On the inner face of this side wall of a book box turns a folding arm that props up the lid. From the middle of the wall's bottom edge, the arm's 3 mm pivot screw enters 89 mm towards the front and 32 mm up, and reaches 7.5 mm deep; a 6 mm dowel, which stops the arm, sits 82.9 mm towards the front and 15.3 mm up, and must stand 5.5 mm proud from a total length of 12 mm. The box is 235 mm deep outside, the front and back walls are 10 mm thick and 42 mm high with 45° ends, and floor screws of 2.5 mm come up 13 mm at ±45 mm, in mid-thickness. The arm brings 25 N down on the screw, and a careless push puts about 100 N on the dowel, 3.5 mm off the wall. We need 2,000 a year.

Two fixings close together have to hold an arm in line, and neither may break through to the outside. Plywood 10 mm thick leaves 2.5 mm behind the pivot pilot, which is 2 mm in diameter and 7.5 mm deep, and 3.5 mm behind the dowel's hole.

That hole is 6.1 mm wide and 6.5 mm deep. The dowel bottoms in it, so its 5.5 mm stand-out needs no measuring, and the depth exceeds the diameter, which helps against the 100 N side push. Both holes are drilled in one jig, because their distance sets the angle at which the arm stops.

The strip is ripped to 42 mm and mitred to 235 mm outside, 215 mm inside. Floor pilots are 1.8 mm and 14 mm deep. The rim's two edges are bevelled 1 mm.

The model, in CadQuery:

```python
"""Left wall."""

from math import atan2, cos, degrees, radians, sin, sqrt
import cadquery as cq

PLATE_T = 3
BOX_W = 235
WALL_T = 10
WALL_H = 42
RIM_BEVEL = 1  # both edges of each rim, where box and lid meet
INNER_W = BOX_W - 2 * WALL_T
FOOT_H = 19
FLOOR_Z = FOOT_H + PLATE_T
RIM_Z = FLOOR_Z + WALL_H
HINGE_GAP = 0.8
LEAF_T = 1.5
HINGE_PIN_D = 2
KNUCKLE_R = HINGE_PIN_D / 2 + LEAF_T
HINGE_Y, HINGE_Z = BOX_W / 2 + KNUCKLE_R, RIM_Z + HINGE_GAP / 2
SLOPE = 35
STRUT_W, PIVOT_Y, PIVOT_DROP = 13, -89, 10
SHOULDER_IN = 3
PEG_AT = 15
PEG_D = 6
PEG_HOLE = (6.1, 6.5)
PIVOT_Z = RIM_Z - PIVOT_DROP
PIVOT_PILOT = (2, 7.5)
BASE_PILOT = (1.8, 14)
SHORT_FIXINGS = (-45, 45)


def turned(y, z, angle):
    """The vector (0, y, z), turned about x by an angle in degrees."""
    a = radians(angle)
    return cq.Vector(0, y * cos(a) - z * sin(a), y * sin(a) + z * cos(a))


SEAT = cq.Vector(0, HINGE_Y - PIVOT_Y, HINGE_Z - PIVOT_Z) + turned(-HINGE_Y - INNER_W / 2, HINGE_GAP / 2 + SHOULDER_IN, -SLOPE)
SHOULDER_AT = sqrt(SEAT.Length**2 - (STRUT_W / 2) ** 2)
LEAN = degrees(atan2(SEAT.y, SEAT.z) + atan2(STRUT_W / 2, SHOULDER_AT))
PEG = cq.Vector(0, PIVOT_Y, PIVOT_Z) + turned((STRUT_W + PEG_D) / 2, -PEG_AT, -LEAN)


def mitred_strip(length, height):
    """Along x, the outer face at y = 0 and the inner at y = WALL_T, bevelled at the top."""
    return (
        cq.Workplane("XY")
        .polyline([
            (-length / 2, 0),
            (length / 2, 0),
            (length / 2 - WALL_T, WALL_T),
            (-length / 2 + WALL_T, WALL_T),
        ])
        .close()
        .extrude(height)
        .faces(">Z")
        .edges("|X")
        .chamfer(RIM_BEVEL)
    )


def base_pilots(places):
    diameter, depth = BASE_PILOT
    return (
        cq.Workplane("XY")
        .pushPoints([(x, WALL_T / 2) for x in places])
        .circle(diameter / 2)
        .extrude(depth)
    )


def strut_pilot(side, y, z, diameter, depth):
    """For the pivot screw or the stop peg, from the inner face."""
    return (
        cq.Workplane("XZ", origin=(0, WALL_T, 0))
        .center(side * y, z - FLOOR_Z)
        .circle(diameter / 2)
        .extrude(depth)
    )


result = (
    mitred_strip(BOX_W, WALL_H)
    .cut(base_pilots(SHORT_FIXINGS))
    .cut(strut_pilot(-1, PIVOT_Y, PIVOT_Z, *PIVOT_PILOT))
    .cut(strut_pilot(-1, PEG.y, PEG.z, *PEG_HOLE))
)
```
